A toy child's face looks out of this front half of its hood. Taking the seam plane and the underside of the neck's flange as datum, the face is a separate domed shell, 67.3 mm wide and reaching from 5.5 to 68.7 mm up, whose back edge rests 23 mm ahead of the seam. The rear half meets it along an outline 99.6 mm wide and 94.8 mm high plus two ears; between the halves sit a neck (21.7 mm wide, reaching 8 mm ahead of the seam), its flange (27 mm wide, 1.7 mm thick, reaching 9.5 mm ahead of the seam) and two 45 mm headphone rings, their inner ends 41 mm to each side and their axes 36 mm up. Each ring has a lug above and below at its inner end, 11 mm wide, 1.6 mm thick and 3.6 mm proud. No fastener may show from the front. It has to survive falls from 0.9 m; 200,000 a year.

The hood needs a soft rolled edge round the face and a firm seat behind it. Injection-moulded ABS gives both in one shell of 1.5 mm, pulled straight off the seam.

The edge rises to 44 mm ahead of the seam at the brow, then turns inward and runs down to a floor at 23 mm. Its inner wall has 3° of draft, because the mould must leave this deep opening. At the floor the opening still clears the face by about 0.3 to 0.7 mm, so the face drops in without fitting.

The floor has a 36 × 54 mm window and two clearance holes, through which the face is screwed from inside. Four bosses on the floor's back end 13 mm ahead of the seam and take the hood's screws from behind, so none shows. Ribs notch over the neck's flange and the headphones' lugs, and walls back the rings in a fall.

CAD program (build123d, mm):

```python
"""Hood front. x runs across, y up and z forward from the seam; the underside of the neck's flange lies at y = 137.5."""

import math
from functools import cache
from build123d import *

WALL = 1.5
RIB = 1.3
DRAFT = 1.0
RIB_DRAFT = 0.6
PILOT_D = 1.8
CLEAR_D = 2.6
BOSS_D = 4.8
HOOD_RIM = [(0, 230), (13, 229), (25, 225.2), (35, 218.7), (43.6, 209), (48.4, 197), (49.6, 184), (49.8, 169), (48.8, 156), (44, 146.5), (35, 140.4), (19, 136.4), (0, 135.2)]
HOOD_CREST = [(0, 214.5, 44), (10, 213.5, 43.5), (19, 210.3, 42.5), (27, 205, 41), (34, 197.7, 39.5), (38.7, 189, 37.5), (41, 179.5, 36.5), (41.6, 168.5, 36), (41, 157, 36), (37.4, 147.6, 36.5), (28.6, 142.2, 37.2), (15, 139.3, 37.5), (0, 138.6, 37.5)]
HOOD_OPENING = [(0, 207.4), (8.5, 206.6), (16, 204.2), (23, 200), (29, 194), (32.8, 186.6), (34.4, 179), (34.9, 169), (34.8, 158), (32.2, 149), (24.7, 144.2), (13, 142.1), (0, 141.7)]
HOOD_CENTRE, HOOD_BACK_DEPTH = (0, 181), 35  # depth
FACE_SEAT, OPENING_DRAFT = 23, 3  # floor of the hood's opening
FACE_SCREWS = [(-23, 172), (23, 172)]
EAR_RIM = [(32, 239.5), (39.8, 236.6), (44.4, 229.3), (45.6, 219), (43.6, 209), (37, 203), (27, 204), (17, 211), (12, 221), (15.2, 230.6), (23, 237.1)]
EAR_CENTRE, EAR_DEPTH = (31, 222), 13
PHONE_Z, PHONE_R, PHONE_X = 173.5, 22.5, 41  # PHONE_X: the ring's inner end
PHONE_LUG, PHONE_SEAT_R = (3.6, 11, 1.6), 19.5  # the ring's lugs, and the opening in the wall behind it
HOOD_SCREWS, HOOD_MEET = [(-22, 152), (22, 152), (-21, 196), (21, 196)], 13
NECK_W, NECK_DEPTH, NECK_FLANGE_W, NECK_FLANGE_Z, NECK_FLANGE_T = 21.7, 8, 27, 137.5, 1.7
NECK_RIBS, NECK_GRIP = (5, 12.2), 0.02  # ribs of the hood, and how tight their notches sit on the flange


def sin(angle):
    return math.sin(math.radians(angle))


def cos(angle):
    return math.cos(math.radians(angle))


def tan(angle):
    return math.tan(math.radians(angle))


def both(half):
    """A closed outline from its half on +x."""
    return [*half, *[(-p[0], *p[1:]) for p in half[-2:0:-1]]]


def fade(t):
    """From 0 to 1 without a kink."""
    t = min(max(t, 0), 1)
    return t * t * (3 - 2 * t)


@cache
def quarter(width, height, full, count, flank=None):
    """Steps along a quarter oval from (1, 0) to (0, 1), closer where it turns. full: 2 an ellipse, 3 fuller; flank: the same for its side alone."""
    fine = [(max(cos(90 * fade(k / 360)), 0) ** (2 / full), sin(90 * fade(k / 360)) ** (2 / (flank or full))) for k in range(361)]
    run, length = [0], 0
    for a, b in zip(fine, fine[1:]):
        across, up = (a[0] - b[0]) * width, (b[1] - a[1]) * height
        length += math.hypot(across, up)
        run.append(length + math.atan2(across, up) * height / 4)
    return [fine[0], *[fine[min(range(361), key=lambda i: abs(run[i] - run[-1] * k / count))] for k in range(1, count)], (0, 1)]


def dome(rim, centre, depth, full, base=0, crown=None, relief=None, count=10):
    """Contours of a dome over rim. Toward its top they take the outline crown; relief(x, y) lifts the surface."""
    middle, loops = Vector(centre), []
    reach = sum((Vector(p) - middle).length for p in rim) / len(rim)
    steps = quarter(reach, depth, full, count)
    for size, rise in [*steps[:-1], (steps[-2][0] / 4, (1 - (steps[-2][0] / 4) ** full) ** (1 / full))]:
        size *= 1 - 2 * tan(DRAFT) * rise * depth / reach
        blend = fade((1 - size) / 0.45)
        plan = [middle + (Vector(p) + (Vector(q) - Vector(p)) * blend - middle) * size for p, q in zip(rim, crown or rim)]
        loops.append([Vector(p.X, p.Y, base + rise * (depth + (relief(p.X, p.Y) if relief else 0))) for p in plan])
    return [*loops[:-1], level(loops[-1])]


def level(loop, z=None):
    z = sum(p.Z for p in loop) / len(loop) if z is None else z
    return [Vector(p.X, p.Y, z) for p in loop]


def heading(before, here, after):
    """The direction of a curve at the middle one of three points."""
    a, b = here - before, after - here
    return (a + b if min(a.length, b.length) < 1e-9 else a * (b.length / a.length) + b * (a.length / b.length)).normalized()


def inset(loops, wall, past=1, top=None, ends=None):
    """The contours moved inward by wall (a number, or one for each contour).
    Those of a dome: the first drops by past and the last stays level. Those of a tube: first and last fall on the planes in ends."""
    count, moved = len(loops[0]), []
    for k, loop in enumerate(loops):
        below, above, step = loops[max(k - 1, 0)], loops[min(k + 1, len(loops) - 1)], wall[k] if isinstance(wall, list) else wall
        normals = [heading(loop[i - 1], p, loop[(i + 1) % count]).cross(heading(below[i], p, above[i])).normalized() for i, p in enumerate(loop)]
        if k == 0:
            hand = math.copysign(1, normals[0].dot(loop[0] - loop[count // 2]))
        moved.append([p - n * (step * hand) for p, n in zip(loop, normals)])
    if not ends:
        return [level(moved[0], loops[0][0].Z - past), *moved[1:-1], level(moved[-1], top)]
    onto = lambda loop, toward, plane: [p + (q - p) * ((plane.origin - p).dot(plane.z_dir) / (q - p).dot(plane.z_dir)) for p, q in zip(loop, toward)]
    return [onto(moved[0], moved[1], ends[0]), *moved[1:-1], onto(moved[-1], moved[-2], ends[1])]


def closed(loop, like=None):
    """A smooth closed wire through the points, paced as the points of like are spaced."""
    like, knots = [Vector(p) for p in like or loop], [0]
    for a, b in zip(like, like[1:] + like[:1]):
        knots.append(knots[-1] + (b - a).length)
    return Wire([Edge.make_spline([Vector(p) for p in loop], periodic=True, parameters=knots)])


def evened(loops, count):
    """Contours at even steps on smooth curves through the given ones: a loft through uneven ones waves."""
    run = [0]
    for a, b in zip(loops, loops[1:]):
        run.append(run[-1] + sum((q - p).length for p, q in zip(a, b)) / len(a))
    rates = [[(q - p) / (t1 - t0) for p, q in zip(a, b)] for a, b, t0, t1 in zip(loops, loops[1:], run, run[1:])]
    slopes = [[(p * (t2 - t1) + q * (t1 - t0)) / (t2 - t0) for p, q in zip(a, b)] for a, b, t0, t1, t2 in zip(rates, rates[1:], run, run[1:], run[2:])]
    slopes = [[p * 2 - q for p, q in zip(rates[0], slopes[0])], *slopes, [p * 2 - q for p, q in zip(rates[-1], slopes[-1])]]
    out = []
    for i in range(1, count):
        k = max(j for j in range(len(loops) - 1) if run[j] <= run[-1] * i / count)
        step = run[k + 1] - run[k]
        t = (run[-1] * i / count - run[k]) / step
        out.append([a + (b - a) * fade(t) + (p * (1 - t) - q * t) * (t * (1 - t) * step) for a, b, p, q in zip(loops[k], loops[k + 1], slopes[k], slopes[k + 1])])
    return [loops[0], *out, loops[-1]]


def lofted(loops, like=0, count=None, ruled=False):
    """A solid through the contours."""
    return Solid.make_loft([closed(loop, loops[like]) for loop in (loops if ruled else evened(loops, count or max(2 * len(loops), 20)))], ruled)


def shrunk(outline, by):
    """A flat outline's points moved inward."""
    flat = [Vector(p[0], p[1]) for p in outline]
    hand = math.copysign(1, sum(a.X * b.Y - a.Y * b.X for a, b in zip(flat, flat[1:] + flat[:1])))
    return [p + Vector(0, 0, hand).cross(heading(flat[i - 1], p, flat[(i + 1) % len(flat)])) * by for i, p in enumerate(flat)]


def post(at, z0, z1, d, draft=RIB_DRAFT):
    """A round post or hole, d across at z0, that widens toward z1."""
    plane = Plane((at[0], at[1], z0), x_dir=(1, 0, 0), z_dir=(0, 0, z1 - z0))
    return Solid.make_cone(d / 2, d / 2 + abs(z1 - z0) * tan(draft), abs(z1 - z0), plane) if draft else Solid.make_cylinder(d / 2, abs(z1 - z0), plane)


def block(x0, x1, y0, y1, z0, z1, draft=RIB_DRAFT, r=0):
    """A rib or pocket that has these sizes at z0 and widens toward z1; r rounds its corners."""
    ends = []
    for z, grow in ((z0, 0), (z1, abs(z1 - z0) * tan(draft))):
        wire = Wire.make_rect(abs(x1 - x0) + 2 * grow, abs(y1 - y0) + 2 * grow)
        ends.append(Pos((x0 + x1) / 2, (y0 + y1) / 2, z) * (wire.fillet_2d(r + grow, wire.vertices()) if r else wire))
    return Solid.make_loft(ends, True)


def turned(profile, axis=Axis.Z):
    """A solid of revolution from its corners (radius, place along the axis)."""
    corners = [(r, 0, h) if axis == Axis.Z else (h, 0, r) if axis == Axis.X else (0, h, r) for r, h in profile]
    return Solid.revolve(Face(Wire.make_polygon(corners)), 360, axis)


def pilot(at, z0, z1):
    """The hole that a tapping screw cuts its thread in, with a lead-in at z0."""
    way = math.copysign(1, z1 - z0)
    return Pos(at[0], at[1]) * turned([(0, z0 - way * 0.2), (PILOT_D / 2 + 0.4, z0 - way * 0.2), (PILOT_D / 2, z0 + way * 0.4), (PILOT_D / 2 - abs(z1 - z0) * tan(RIB_DRAFT), z1), (0, z1)])


def hood_front_contours():
    """From the seam over the crest of the rolled edge, and down the opening to the face's seat."""
    lines = []
    for rim, crest, lip in zip(both(HOOD_RIM), both(HOOD_CREST), zip(shrunk(both(HOOD_OPENING), 0), shrunk(both(HOOD_OPENING), 1))):
        depth, rim, crest, inward = crest[2], Vector(rim), Vector(crest[:2]), lip[1] - lip[0]
        flank = 2.2 + 2.3 * fade((228 - rim.Y) / 40) + 3.5 * fade((156 - rim.Y) / 22)
        line = [crest + (rim - crest) * size * (1 - 0.09 * rise) + Vector(0, 0, depth * rise) for size, rise in quarter((rim - crest).length, depth, 2, 10, flank)]
        drop = 0.9 * (lip[0] - crest).length
        line += [crest + (lip[0] - crest) * (sin(a) / sin(80)) + Vector(0, 0, depth - drop * (1 - cos(a))) for a in (28, 55, 80)]
        deep = line[-1].Z - FACE_SEAT
        lines.append(line + [lip[0] + inward * (0.15 + deep * t * tan(OPENING_DRAFT)) + Vector(0, 0, FACE_SEAT + deep * (1 - t)) for t in (0.2, 0.55, 1)])
    return [list(loop) for loop in zip(*lines)]


@cache
def hood_skin(front, wall=0):
    """Half the hood with its ears; with wall, what lies so far inside."""
    head = hood_front_contours() if front else dome(both(HOOD_RIM), HOOD_CENTRE, HOOD_BACK_DEPTH, 2.5)
    ear = dome(EAR_RIM, EAR_CENTRE, EAR_DEPTH, 2.1, count=6)
    if wall:
        head, ear = inset(head, wall, top=FACE_SEAT - wall if front else None), inset(ear, wall)
    with BuildPart() as skin:
        add([lofted(head), lofted(ear), lofted([[Vector(-p.X, p.Y, p.Z) for p in loop] for loop in ear])])
    return skin.part


def hood_ribs():
    """Ribs whose notches take the lugs of the headphones, the walls that back their rings, and the ribs that clamp the neck's flange."""
    reach, wall, (inner, outer) = PHONE_R + PHONE_LUG[0] - 1.2, PHONE_X - 0.3, NECK_RIBS
    seat = lambda s: block(s * (wall - RIB), s * wall, PHONE_Z - reach, PHONE_Z + reach, 0, 50) - Pos(0, PHONE_Z) * turned([(0, s * 36), (PHONE_SEAT_R, s * 36), (PHONE_SEAT_R, s * 43), (0, s * 43)], Axis.X)
    return [*[block(s * (PHONE_X - 2.6), s * 52, PHONE_Z + v * reach - RIB / 2, PHONE_Z + v * reach + RIB / 2, 0, 50) for s in (1, -1) for v in (1, -1)], seat(1), seat(-1),
            *[block(s * x - RIB / 2, s * x + RIB / 2, 130, NECK_FLANGE_Z + 5, start, 50) for x, start in ((inner, NECK_DEPTH - 1), (outer, 0)) for s in (1, -1)]]


def hood_openings():
    """What opens at the seam in both halves: headphones and neck. The hood's screws draw the notch tight on the taper of the flange."""
    phones = [Pos(0, PHONE_Z) * turned([(0, s * (PHONE_X - 0.05)), (PHONE_R + 0.3, s * (PHONE_X - 0.05)), (PHONE_R + 0.3, s * 53), (0, s * 53)], Axis.X) for s in (1, -1)]
    return [*phones, block(-NECK_W / 2 - 0.05, NECK_W / 2 + 0.05, 130, 138, NECK_DEPTH + 0.1, -1, DRAFT),
            block(-NECK_FLANGE_W / 2 - 0.2, NECK_FLANGE_W / 2 + 0.2, NECK_FLANGE_Z + NECK_GRIP, NECK_FLANGE_Z + NECK_FLANGE_T - NECK_GRIP, NECK_DEPTH + 1.55, -1, DRAFT)]


def lug_notches():
    reach = PHONE_R + PHONE_LUG[0] - 1.2
    return [block(s * (PHONE_X - 0.1), s * (PHONE_X + PHONE_LUG[2] + 0.1), PHONE_Z + v * reach - 1.5, PHONE_Z + v * reach + 1.5, PHONE_LUG[1] / 2 + 0.1, -1) for s in (1, -1) for v in (1, -1)]


with BuildPart() as room:
    add(hood_skin(True, WALL))
    add([*hood_ribs(), *[post(at, HOOD_MEET, 50, BOSS_D) for at in HOOD_SCREWS]], mode=Mode.SUBTRACT)
with BuildPart() as hood:
    add(hood_skin(True))
    add(room.part, mode=Mode.SUBTRACT)
    add([*hood_openings(), *lug_notches(), *[pilot(at, HOOD_MEET, FACE_SEAT - 1.2) for at in HOOD_SCREWS]], mode=Mode.SUBTRACT)
    with BuildSketch(Plane.XY.offset(FACE_SEAT + 1)):  # window and screw holes behind the face
        with Locations((0, 176)):
            RectangleRounded(36, 54, 14)
        with Locations(*FACE_SCREWS):
            Circle(CLEAR_D / 2)
    extrude(amount=-WALL - 2, mode=Mode.SUBTRACT)

result = hood.part
```
